Between two ribs of a drone's right wing, a formed plastic skin only 0.45 mm thick needs backing from the leading edge to the spar. The bay is 277 mm long. From the spar's front face to the wing's nose it measures 104 mm at the inner rib and 77 mm at the outer one; the wing section is 12 % thick with 4 % camber, on chords of 242 and 214 mm. Skin and adhesive together take 0.64 mm. A servo lead 2.5 mm across must be drawn through after the wing is closed. It enters at the inner rib 62 mm ahead of the spar and reaches the spar 182 mm further out, about 5 mm above the chord line. Air load at 3 g is about 0.7 kPa, besides handling. 200 a year are wanted, as light as possible.

The skin would dent and ripple between ribs, so I fill the whole bay and let the skin bear on it everywhere. The load of 0.7 kPa is tiny for rigid foam; extruded polystyrene of 32 kg/m³ is enough, and the piece weighs under 20 g.

It is routed from a board on both faces, which gives the wing's curve less 0.64 mm for skin and adhesive. The rear face is a plain upright cut that meets the spar.

The lead gets a groove 7 mm wide, running slantwise from the inner rib to the spar. That is wide enough to pull a 2.5 mm lead through on a cord. The groove is open to the lower skin, so the router cuts it from below and no deep hole has to be drilled. Its roof lies 9.8 mm above the chord line, clear of the lead, and the upper skin keeps unbroken support above it.

The model, in CadQuery:

```python
"""Right middle core, in the wing's own frame: x runs aft, y outward from the wing's root, z up from the chord line.
The spar's front face lies at x = 471, and the inner rib's outer face at y = 339."""

import math
import cadquery as cq

SKIN = 0.45
BOND = 0.19  # glue line on the free side of a formed skin
SEAM = 0.09  # half the glue line between two skins
GLUE = 0.1  # glue line between other pieces
LINED = SKIN + BOND
PLY = 3  # frames and ribs
THICKNESS = 0.12  # of the chord
PLAN = ((0, 347, 614), (175, 356, 611), (335, 367, 609), (495, 381, 608), (695, 404, 608), (885, 438, 608), (997, 471, 608),
        (1061, 497, 608), (1103, 524, 608), (1130, 554, 608), (1145, 586, 606))  # y, nose, tail
CAMBER = 0.04
HINGE_Z = 4.0
WEB = 2  # plywood
AILERON_RIB = 617.5
RIB_END = 20
BOOM_RIB = 18
SPAR_X = 472
SERVO_DUCT, DUCT_WIDE = ((409, 339), (521, 668)), 7  # for the aileron's lead
BOOM_Y = 330
SERVO_ROOF = 5.8  # over the hinge line
WEB_FACE = SPAR_X - WEB / 2 - GLUE
MIDDLE_BAY = (BOOM_Y + BOOM_RIB / 2 + GLUE, AILERON_RIB - PLY / 2 - GLUE)


def fair(rows, x):
    """The row at x, on curves that pass through the given rows and never overshoot them."""
    k = min(max(sum(r[0] <= x for r in rows) - 1, 0), len(rows) - 2)
    rate = lambda i, c: (rows[i + 1][c] - rows[i][c]) / (rows[i + 1][0] - rows[i][0])

    def slope(i, c):
        p, q = rate(max(i - 1, 0), c), rate(min(i, len(rows) - 2), c)
        return 2 * p * q / (p + q) if p * q > 0 else 0

    h = rows[k + 1][0] - rows[k][0]
    t = (x - rows[k][0]) / h
    return [(1 + 2 * t) * (1 - t) ** 2 * rows[k][c] + t * (1 - t) ** 2 * h * slope(k, c)
            + t * t * (3 - 2 * t) * rows[k + 1][c] + t * t * (t - 1) * h * slope(k + 1, c) for c in range(1, len(rows[0]))]


def steps(a, b, count):
    return [a + (b - a) * k / count for k in range(count + 1)]


def foil_height(y, u, side):
    """Height of the upper (side 1) or lower (side -1) face at the fraction u of the chord."""
    nose, tail = fair(PLAN, y)
    half = 5 * THICKNESS * (0.2969 * math.sqrt(u) - 0.126 * u - 0.3516 * u ** 2 + 0.2843 * u ** 3 - 0.1036 * u ** 4)
    camber = CAMBER * (1 - ((u - 0.4) / (0.4 if u < 0.4 else 0.6)) ** 2)
    return (tail - nose) * (camber + side * half) + side * (SKIN + SEAM) * u


def foil(y, side, inset, short):
    """Points from the nose aft, inset under the face and ending short of the trailing edge."""
    nose, tail = fair(PLAN, y)
    last = (tail - short - nose) / (tail - nose)
    point = lambda u: cq.Vector(nose + (tail - nose) * u, y, foil_height(y, u, side))
    points = [cq.Vector(nose + inset, y, 0)]
    for turn in steps(0, math.pi / 2, 18)[1:]:
        u = last * (1 - math.cos(turn))
        along = (point(u + 1e-5) - point(u - 1e-5)).normalized()
        points.append(point(u) + cq.Vector(along.z, 0, -along.x) * (side * inset))
    return points


def foil_section(y, inset, short):
    """A whole section: from the rear of the upper face round the nose to the rear of the lower, and closed by a line."""
    points = foil(y, 1, inset, short)[:0:-1] + foil(y, -1, inset, short)
    return cq.Wire.assembleEdges([
        cq.Edge.makeSpline(points, parameters=[float(k) for k in range(len(points))]),
        cq.Edge.makeLine(points[-1], points[0]),
    ])


y0, y1 = MIDDLE_BAY
body = cq.Solid.makeLoft([foil_section(y, LINED, RIB_END - 2) for y in steps(y0 - 10, y1 + 10, 20)])
bay = cq.Workplane("XY", origin=(0, y0, -40)).box(WEB_FACE, y1 - y0, 80, centered=False)

# groove for the servo's lead, open below and on past both ends of the core
a, b = [cq.Vector(*p, HINGE_Z + SERVO_ROOF) for p in SERVO_DUCT]
way = (b - a).normalized()
groove = (
    cq.Workplane(cq.Plane(origin=a - way * 6, xDir=way, normal=(0, 0, 1)))
    .rect((b - a).Length + 6, DUCT_WIDE, centered=(False, True))
    .extrude(-50)
) if False else (
    cq.Workplane(cq.Plane(origin=a - way * 6 - cq.Vector(0, 0, 50), xDir=way, normal=(0, 0, 1)))
    .box((b - a).Length + 6, DUCT_WIDE, 50, centered=(False, True, False))
)

result = cq.Workplane(obj=body).intersect(bay).cut(groove)
```
